- In a sprayer's safety valve, this part ties the spring to the stem and ends the stem's travel.
- Datum z = 0: upper face of a clip on the stem, 7 mm across, which carries this part. Outward is positive.
- Stem: 4.4 mm, with a flat 1.7 mm from its axis. This part must not turn on it.
- Spring: 7.2 mm outside, 20 mm long as fitted. It pushes this part against the clip with 13 N, and with 16.5 N at full lift.
- Valve body: its inner face, on which the spring's other end rests, is at z = 22.5 with the valve shut. Travel must end after 3 mm.
- All of it slides in a 10 mm bore.
- Escaping air must pass, through or round it.
- Wet air with garden chemicals.
- Quantity: 100,000 a year.

Spring seat and travel stop sit in one small PP moulding. The floor is 2.5 mm thick, which puts the 20 mm spring between it and the valve body. A hole of 4.6 mm with a flat on one side fits the stem and keys the part.

Two prongs rise from the floor to z = 19.5. They meet the body after 22.5 − 19.5 = 3 mm, so a hard pull on the stem never crushes the spring. They stand outside the spring, 7.4 mm apart at the floor, and guide it.

The outside is 9.5 mm, which leaves 0.25 mm a side in the bore. That gap alone is little for the air, so two notches, 3.6 mm wide, cut the floor's rim outside the clip. The open sides between the prongs lead the air on to the stem. All of it draws from a simple two-part mould.

CAD program (FreeCAD, mm):

```python
"""Retainer."""

import FreeCAD as App
import Part
from FreeCAD import Vector

PORT_BORE = 10
RELIEF_STEM = 4.4
RELIEF_FLAT = 1.7
RELIEF_LIFT = 3
RELIEF_SPRING = dict(wire=0.8, outer=7.2, active_coils=12, free_length=31.5, fitted_length=20)  # 13 N on a 7.15 seat: it lifts at 3.3 bar
RETAINER_T = 2.5


def turned(bottom_radius, top_radius, bottom, top, seam):
    """Makes a cone about Z between two heights, with its seam at the given angle."""
    cone = Part.makeCone(bottom_radius, top_radius, top - bottom, Vector(0, 0, bottom))
    return cone.rotated(Vector(0, 0, 0), Vector(0, 0, 1), seam)


# Seats the relief spring; its two prongs end the stem's travel
height, outer, inner = RETAINER_T + RELIEF_SPRING["fitted_length"] - RELIEF_LIFT, PORT_BORE / 2 - 0.25, RELIEF_SPRING["outer"] / 2 + 0.1
hole = RELIEF_STEM / 2 + 0.1
# The seams lie in the gap and in the flat, so that they leave no edges
part = turned(outer, outer - 0.18, 0, height, 90)
part = part.cut(turned(inner, inner + 0.16, RETAINER_T, height, 90))
part = part.cut(turned(hole, hole + 0.03, 0, RETAINER_T, 180))
y = -outer - 1
gap = Part.Face(
    Part.makePolygon(
        [
            Vector(-1.8, y, RETAINER_T),
            Vector(1.8, y, RETAINER_T),
            Vector(2, y, height),
            Vector(-2, y, height),
            Vector(-1.8, y, RETAINER_T),
        ]
    )
).extrude(Vector(0, 2 * (outer + 1), 0))
flat = Part.makeBox(1, 3, RETAINER_T, Vector(-RELIEF_FLAT - 1.1, -1.5, 0))
depth = outer - inner + 0.1
notches = [  # air passes here
    Part.makeBox(3.6, 2 * depth, RETAINER_T, Vector(-1.8, y - depth, 0))
    for y in (-outer, outer)
]

result = part.cut(gap).fuse(flat).cut(notches).removeSplitter()
Part.show(result)
```
